Fitters renew a robot's backup cells through an opening in the flat side of its cast base, and this part closes it against dust and splashing water. It lies in a machined recess 82.6 × 52.6 mm, with corners of 4.3 mm radius. Its floor is upright but the cast side leans inward by 1° towards the top, so the recess is 3.5 mm deep along its upper long edge and 4.4 mm along its lower one; a rubber seal on the recess's floor is 0.85 mm thick once squeezed, and four M3 threads, 5.5 mm deep, stand at the corners of a centred 72 × 42 mm rectangle. Nothing may stand out from the base's side, the only load is the seal's push, and we need 300 a year.

The seal takes 0.85 mm, so a 3 mm sheet would end 3.85 mm above the recess's floor. That would not be flush all over: it would stand 0.4 mm out of the leaning side along its upper edge. So the sheet is 2.5 mm thick, which ends 3.35 mm above the floor: 0.1 mm below the side at that edge, and 1 mm below it at the lower one. I cut it by laser from mild steel, which needs no tooling, and paint it with the base. At 82 × 52 mm with 4 mm corners it has 0.3 mm of play all round, enough for paint and for lifting it out.

Flush also means that no screw head may stand proud. The four 3.4 mm holes get 90° countersinks 6.7 mm across. These go 1.65 mm deep, so 0.85 mm of straight hole remains below, and the head does not pull through. The holes lie 5 mm in from the edges, which leaves 1.65 mm of metal outside each countersink. That is little, but the screws only squeeze a thin seal.

The model, in build123d:

```python
"""Battery door."""

import math
from typing import NamedTuple
from build123d import *

CLEAR = {3: 3.4, 4: 4.5, 5: 5.5, 6: 6.6, 8: 9, 10: 11, 12: 13.5, 16: 17.5}
SUNK_HEAD = 2.24  # ISO 10642: the head over the thread


def facing(way, x=0, y=0, z=0):
    """The plane through a point that looks along "+X", "-Y" and so on."""
    normal = [int(way[0] + "1") * (way[1] == axis) for axis in "XYZ"]
    return Plane((x, y, z), x_dir=(0, 1, 0) if way[1] == "X" else (1, 0, 0), z_dir=normal)


def corners_of(w, h):
    return [(w / 2, h / 2), (-w / 2, h / 2), (-w / 2, -h / 2), (w / 2, -h / 2)]


class Holes(NamedTuple):
    """Like holes in a face; the plane looks out of the metal. depth: of the thread, if they have one."""

    plane: Plane
    points: list
    d: float
    depth: float
    pitch: float = 0
    through: bool = False
    sink: tuple = (0, 0)  # counterbore: diameter, depth
    reamed: bool = False

    @property
    def core(self):
        return round(self.d - self.pitch + 0.001, 1) if self.pitch else self.d

    @property
    def drilled(self):
        return self.depth + (0 if self.through else 2.5 * self.pitch)

    def places(self, lift=0):
        return [self.plane.location * Pos(u, v, lift - self.sink[1]) for u, v in self.points]

    def threads(self):
        ends = [[[*self.plane.from_local_coords((u, v, -h))] for h in (0, self.depth)] for u, v in self.points]
        return [{"male": False, "d": self.d, "pitch": self.pitch, "from": a, "to": b} for a, b in ends]


def clearing(plane, points, size, depth, sink=(0, 0)):
    return Holes(plane, points, CLEAR[size], depth, through=True, sink=sink)


PLATE_T = 2.5  # on its squeezed seal, it stays below the leaning side
DOOR = (82, 52, 4)
DOOR_POINTS = corners_of(72, 42)


def path_of(corners, closed=True):
    """Lines and arcs through corners (u, v) or (u, v, radius): (start, end) or (start, middle, end) for each."""
    spots, stops = [Vector(c[0], c[1]) for c in corners], []
    for k, (corner, spot) in enumerate(zip(corners, spots)):
        if len(corner) < 3 or not corner[2]:
            stops.append([spot])
            continue
        back, on = (spots[k - 1] - spot).normalized(), (spots[(k + 1) % len(spots)] - spot).normalized()
        half = math.radians(back.get_angle(on)) / 2
        reach = corner[2] / math.tan(half)
        stops.append([spot + back * reach, spot + (back + on).normalized() * (corner[2] / math.sin(half) - corner[2]), spot + on * reach])
    return joined(stops, closed)


def joined(stops, closed=True):
    pieces = []
    for k, stop in enumerate(stops):
        if len(stop) == 3:
            pieces.append(stop)
        if (closed or k + 1 < len(stops)) and (stop[-1] - stops[(k + 1) % len(stops)][0]).length > 1e-6:
            pieces.append([stop[-1], stops[(k + 1) % len(stops)][0]])
    return pieces


def edges_of(pieces):
    return [(Edge.make_three_point_arc if len(points) == 3 else Edge.make_line)(*points) for points in pieces]


def face_of(pieces):
    with BuildSketch() as sketch:
        make_face(edges_of(pieces))
    return sketch.sketch


def outline(corners):
    """A polygon with rounded corners."""
    return face_of(path_of(corners))


def slab(w, h, r=0, at=(0, 0)):
    return outline([(u + at[0], v + at[1], r) for u, v in corners_of(w, h)])


PLATE_FACE = facing("+Z", z=PLATE_T)
DOOR_HOLES = clearing(PLATE_FACE, DOOR_POINTS, 3, PLATE_T)
DOOR_SINK_D = round(SUNK_HEAD * 3, 1)


def battery_door_blank():
    with BuildPart() as part:
        extrude(slab(*DOOR), PLATE_T, (0, 0, 1))
    return part.part


with BuildPart() as part:
    add(battery_door_blank())
    with Locations(DOOR_HOLES.places()):
        CounterSinkHole(DOOR_HOLES.d / 2, DOOR_SINK_D / 2, counter_sink_angle=90)

result = part.part
```
